Wet fingers turn this part through 270 degrees to set the detergent dose on a floor sweeper, with about 0.1 N m. It stands over a raised round pad 23.5 mm across; measured up from the pad's face, a fixed gland 12.5 mm across reaches 7 mm and has a stop beside it, 50 degrees wide, out to radius 8.1 mm and up to 6.6 mm, which must end the opening turn but never keep the valve from shutting. From the middle of the stop the head of a pin, 2.8 mm across, stands out to radius 8.7 mm, 3.5 mm above the pad; the knob must clear it. The valve's needle comes up through the gland with a 6.4 mm round seat from 8.5 to 12 mm and 18 splines, 6.2 mm across, up to 15.5 mm; it rises 2.25 mm as it opens, and is already shut when this part goes on. Yearly need: 20,000.

Since the needle is shut first, the knob must fit at whatever angle the needle has stopped. A splined hub allows that in steps of 20 degrees. It is pressed on, and a small bead on the round seat keeps it there.

A rib inside the skirt, 20 degrees wide, meets the stop when the valve is wide open. With the valve shut it stands 20 degrees clear, which covers the step of the splines. The rib starts at the skirt's foot, so after the 2.25 mm lift it still overlaps the stop by about 3.5 mm.

Outside, the knob is 23 mm across at its foot, 16.6 mm at the top and 17.7 mm high, with six flutes for grip. Its foot stands 0.8 mm off the pad. PP is ample for 0.1 N m and stands detergent; it is injection moulded and parted at the foot of the skirt. Flutes that kept to their arc up to its end would lock it in the mould: from 11.3 mm above the foot to 14.1 mm the knob would widen again, an undercut of 0.23 mm. So from 11 mm above the foot each flute runs straight up, with 1 degree of draft, until it leaves the side at 15.2 mm.

The part in CadQuery (millimetres):

```python
"""Dosing knob.

Z = 0 is the foot of its skirt, 0.8 above the pad. DIAL_Z (the pad's face), CAM_Z, SPLINE_Z and NEEDLE_TOP are heights above the floor.
"""

import math
import cadquery as cq

RIB_DRAFT = 0.6
RIB_SLOPE = math.tan(math.radians(RIB_DRAFT))
DIAL_Z = 121
KNOB_D, KNOB_TOP_D, KNOB_H, KNOB_BULGE, KNOB_GAP, KNOB_WALL, KNOB_TURN = 23, 16.6, 17.7, 0.6, 0.8, 2.2, 16
FLUTES, FLUTE_R, FLUTE_H, FLUTE_DEPTH, FLUTE_Z, FLUTE_DRAFT = 6, 14, 11, 0.9, 8.5, 1
DOSE_TURN = 270
CAM_Z = (120, 129.5)
STOP_R = (6.55, 8.1)
STOP_ANGLE = 50
STOP_SPARE = 20
NEEDLE_TOP = 136.5
NEEDLE_HEAD_D = 6.4
SPLINES, SPLINE_D, SPLINE_H, SPLINE_Z, KNOB_GRIP, KNOB_BEAD = 18, 6.2, 0.4, 133, 0.08, 0.1


def lathe(profile):
    """Revolves a profile of (radius, height) about the Z axis."""
    return cq.Workplane("XZ").polyline(profile).close().revolve(360, (0, 0), (0, 1))


def behind(radius, angle):
    """(x, y) of a point at that radius, so many degrees clockwise from the Y axis."""
    return radius * math.sin(math.radians(angle)), radius * math.cos(math.radians(angle))


def stop_sector(inner, outer, middle, angle, z=0, grow=0):
    """The plan of a stop that takes so many degrees about middle, at height z and grown by so much on every side."""
    inner, outer = inner - grow, outer + grow

    def point(radius, k):
        a = math.radians(middle + k * angle / 2) + k * math.asin(grow / radius)
        return radius * math.cos(a), radius * math.sin(a)

    return (
        cq.Workplane("XY", origin=(0, 0, z))
        .moveTo(*point(inner, -1))
        .lineTo(*point(outer, -1))
        .threePointArc(point(outer, 0), point(outer, 1))
        .lineTo(*point(inner, 1))
        .threePointArc(point(inner, 0), point(inner, -1))
        .close()
        .val()
    )


SHUT_ANGLE = DOSE_TURN / 2 - 90  # where the middle of the stop lies, seen from the knob, when the valve is shut


def splines(tip_d, top):
    """The splines that key the knob, with draft from their foot to that height."""
    ends = [(z, tip_d / 2 - (z - SPLINE_Z) * RIB_SLOPE) for z in (SPLINE_Z, top)]
    stars = [
        cq.Wire.makePolygon(
            [cq.Vector(*behind(r - SPLINE_H * (k % 2), k * 180 / SPLINES), z) for k in range(2 * SPLINES, 0, -1)],
            close=True,
        )
        for z, r in ends
    ]
    return cq.Workplane(obj=cq.Solid.makeLoft(stars, True))


def knob_seat(d):
    """The round seat under the splines, with the bead that keeps the knob on."""
    r, bead = d / 2, SPLINE_Z - 2
    return [(r, CAM_Z[1]), (r, bead), (r + KNOB_BEAD, bead + 0.1), (r, bead + 1), (r, SPLINE_Z), (0, SPLINE_Z)]


KNOB_Z = DIAL_Z + KNOB_GAP

r, top = KNOB_D / 2, KNOB_TOP_D / 2
lean = math.atan((r - top) / KNOB_H)
hub, roof = CAM_Z[1] - KNOB_Z, KNOB_H - KNOB_WALL
section = (
    cq.Sketch()
    .segment((top, KNOB_H), (0, KNOB_H))
    .segment((0, 0))
    .segment((r, 0))
    .arc((r, 0), ((r + top) / 2 + KNOB_BULGE, KNOB_H / 2), (top, KNOB_H))
    .assemble()
    .vertices(">(1,1,0)")
    .fillet(1.2)
)
knob = cq.Workplane("XZ").placeSketch(section).revolve(360, (0, 0), (0, 1))

# Flutes: each is revolved about an upright axis. Its arc leans with the knob's side, then runs straight up with draft, so that the mould lets go
arc_r = FLUTE_H**2 / (8 * FLUTE_DEPTH)
half = math.sqrt(arc_r**2 - (arc_r - FLUTE_R) ** 2)
draft = math.radians(FLUTE_DRAFT)
bend = (FLUTE_R - arc_r * (1 - math.cos(draft)), -arc_r * math.sin(draft))  # where the arc has come down to the draft
side = r + KNOB_BULGE - FLUTE_Z * math.tan(lean)
reach = arc_r - FLUTE_DEPTH
flute = (
    cq.Workplane("XZ")
    .moveTo(0, -half)
    .lineTo(0, KNOB_H)
    .lineTo(bend[0] + (KNOB_H - bend[1]) * math.tan(draft), KNOB_H)
    .lineTo(*bend)
    .tangentArcPoint((0, -half), relative=False)
    .close()
    .revolve(360, (0, 0), (0, 1))
    .translate((side - 0.3 + reach * math.cos(lean) + FLUTE_R - arc_r, 0, FLUTE_Z + reach * math.sin(lean)))
)
for k in range(FLUTES):
    knob = knob.cut(flute.rotate((0, 0, 0), (0, 0, 1), KNOB_TURN + SHUT_ANGLE + k * 360 / FLUTES))

# Skirt, and a splined hub: the knob is pressed on once the needle is seated
knob = knob.cut(
    lathe([(0, 0), (r - KNOB_WALL, 0), (r - KNOB_WALL - 0.2, 3.5), (top - 1.9, roof), (4.9, roof), (4.7, hub), (0, hub)])
)
knob = knob.cut(lathe([(0, CAM_Z[1]), *knob_seat(NEEDLE_HEAD_D - KNOB_GRIP)]).translate((0, 0, -KNOB_Z)))
knob = knob.cut(splines(SPLINE_D + 0.06, NEEDLE_TOP + 0.1).translate((0, 0, -KNOB_Z)))

# The rib meets the stop when the valve is wide open; when it is shut, the rib stands clear of it
rib_angle = 360 - DOSE_TURN - STOP_ANGLE - STOP_SPARE
rib_middle = SHUT_ANGLE + STOP_SPARE + (STOP_ANGLE + rib_angle) / 2
rib = cq.Workplane(
    obj=cq.Solid.makeLoft(
        [stop_sector(STOP_R[0], r - 1, rib_middle, rib_angle, z, z * RIB_SLOPE) for z in (0, roof)]
    )
)
knob = knob.union(rib.intersect(lathe([(0, 0), (r - 1.2, 0), (top - 1.7, KNOB_H), (0, KNOB_H)])))

result = knob
```
